- Closes off the underside of a long roller chain on a pallet shuttle's wheel carriage, and keeps a slack run off the rails that it crosses.
- Chain: 17 mm wide over its pins, 0.7 kg/m, sprockets 584 apart.
- Seats: the undersides of two steel beams, each 20 thick, centred 704 apart across the chain's ends. The chain's lower edge runs 4.5 mm above seat level.
- Sideways, from the chain's middle: moving screw heads reach to 20 mm on one side, bearing flanges begin at 21 on the other.
- Below: rails pass 16 mm under seat level.
- Grease and dust; must come off for cleaning.
- 600 a year.

A flat strip is enough, since the only load is its own weight and perhaps a slack chain. I laser-cut it from 3 mm S235, 36 wide and 724 long, so its ends are flush with the beams' outer faces.

Over the 704 span it sags 1.6 mm under its own weight and about 1.3 more with the chain lying on it. That still leaves 10 mm above the rails, so folded edges would buy nothing and would take up side room. The width covers the chain's 17 mm with a margin each side, and the strip sits 1 mm off the chain's middle, toward the flanges.

One 5.5 mm hole at each end takes an M5 screw into the beam. Two screws free the tray for cleaning. Corners are R3, and the strip is painted black.

The part in build123d (millimetres):

```python
"""Chain tray. It closes the main chain off from below, and keeps a slack run off the cross rails."""

from build123d import *

CLEAR = {3: 3.4, 4: 4.5, 5: 5.5, 6: 6.6, 8: 9, 10: 11, 12: 13.5}
SHEET = 3
CHAIN_P = 12.7
SMALL_TEETH = 14
MAIN_LINKS = 106
MAIN_Y = (MAIN_LINKS - SMALL_TEETH) / 4 * CHAIN_P
TIE_T = 20
TRAY_W = 36
TRAVEL_BACK = 50
TIE_Y = MAIN_Y + TRAVEL_BACK


def grid(dx, dy, x=0, y=0):
    """The corners of a rectangle, or the ends of a line where dx or dy is 0."""
    return [(x + u, y + v) for u in sorted({-dx / 2, dx / 2}) for v in sorted({-dy / 2, dy / 2})]


TRAY_HOLES = grid(0, 2 * TIE_Y + TIE_T)

with BuildPart() as tray:
    with BuildSketch():
        RectangleRounded(TRAY_W, 2 * (TIE_Y + TIE_T), 3)
        with Locations(*TRAY_HOLES):
            Circle(CLEAR[5] / 2, mode=Mode.SUBTRACT)
    extrude(amount=SHEET)

result = tray.part
```
